A robot's hand nods about a cross shaft at the wrist. Two of these parts hang on the shaft's ends, one at each side, and carry the hand. On one side, the part is also driven by a gear.

1. Shaft: its end face has an M3 thread on the axis, which is the datum.
2. Gear: flat against the inner face, with two M3 threads 8 mm each side of the axis, level when the hand hangs straight.
3. Hand: a 5 mm plate, 46 mm from front to back, whose edge has M3 threads 16 mm each side of the middle, 28.5 mm below the axis.
4. Torque 1.5 N m, 3 at peak. A sideways pull of 15 N may act 150 mm below the axis; the two parts stand 69 mm apart.
5. The hand swings 49 degrees each way. A fixed guard above the axis comes down to 12.7 mm from it. Its edge is an arc of that radius about the axis, which runs out on both sides into tangents that slope down at 16.4 degrees.

With four in each robot, that makes 40 a year.

I use the same piece on both sides of both hands. It is symmetrical and flat, so it fits either way round; on the undriven side the gear's two holes stay empty. The piece is 3 mm aluminium 6061-T6, laser-cut, with five 3.4 mm holes drilled for M3.

Round the shaft its top is an arc of 12 mm radius about the axis. However far the hand swings, it keeps 0.7 mm from the guard. Below, it widens to 46 mm, the full depth of the hand's plate.

The gear's two screws carry the peak torque as 3 / 0.016 = 188 N each, and the two in the hand's plate as 3 / 0.032 = 94 N. A sideways pull gives 2.25 N m, which the pair takes as 33 N of push and pull along the sheets. Neither asks for more than 3 mm.

CAD program (CadQuery, mm):

```python
"""Hand side, drawn flat about the shaft's axis: y points up, and the heights named Z lie along it."""

import math
import cadquery as cq

CLEARANCE = {2: 2.4, 2.5: 2.9, 3: 3.4, 4: 4.5, 5: 5.5, 6: 6.6, 8: 9}
PLATE_T = 5
SHEET_T = 3
HAND_PLATE_Z, HAND_HALF, HAND_BOLTS, HAND_END, WRIST_GEAR_BOLTS = -31, 23, 32, 12, 16
HAND_SHOULDER = (HAND_HALF - 5, HAND_PLATE_Z + 8.5, 5)  # where the flank of the hand's side ends: centre, radius


def polar(r, degrees):
    return r * math.cos(math.radians(degrees)), r * math.sin(math.radians(degrees))


def grid(w, h, centre=(0, 0)):
    """The corners of a rectangle, or the ends of a line if one size is 0."""
    return sorted({(centre[0] + i * w / 2, centre[1] + j * h / 2) for i in (-1, 1) for j in (-1, 1)})


HAND_SIDE_BOLTS, WRIST_GEAR_SCREWS = grid(HAND_BOLTS, 0, (0, HAND_PLATE_Z + PLATE_T / 2)), grid(WRIST_GEAR_BOLTS, 0)

foot, (y, z, r) = HAND_PLATE_Z - 0.5, HAND_SHOULDER

# The flank touches the round end and the shoulder where their radii point along its normal
normal = math.degrees(math.atan2(z, y) + math.acos((HAND_END - r) / math.hypot(y, z)))
end_x, end_y = polar(HAND_END, normal)
dx, dy = polar(r, normal)
shoulder_x, shoulder_y = y + dx, z + dy

result = (
    cq.Workplane("XY")
    .moveTo(end_x, end_y)
    .threePointArc((0, HAND_END), (-end_x, end_y))
    .lineTo(-shoulder_x, shoulder_y)
    .tangentArcPoint((-HAND_HALF, z), relative=False)
    .lineTo(-HAND_HALF, foot)
    .tangentArcPoint((1 - HAND_HALF, foot - 1), relative=False)
    .lineTo(HAND_HALF - 1, foot - 1)
    .tangentArcPoint((HAND_HALF, foot), relative=False)
    .lineTo(HAND_HALF, z)
    .tangentArcPoint((shoulder_x, shoulder_y), relative=False)
    .close()
    .extrude(SHEET_T / 2, both=True)
    .faces(">Z")
    .workplane(origin=(0, 0, 0))
    .pushPoints([(0, 0)] + HAND_SIDE_BOLTS + WRIST_GEAR_SCREWS)
    .hole(CLEARANCE[3])
)
```
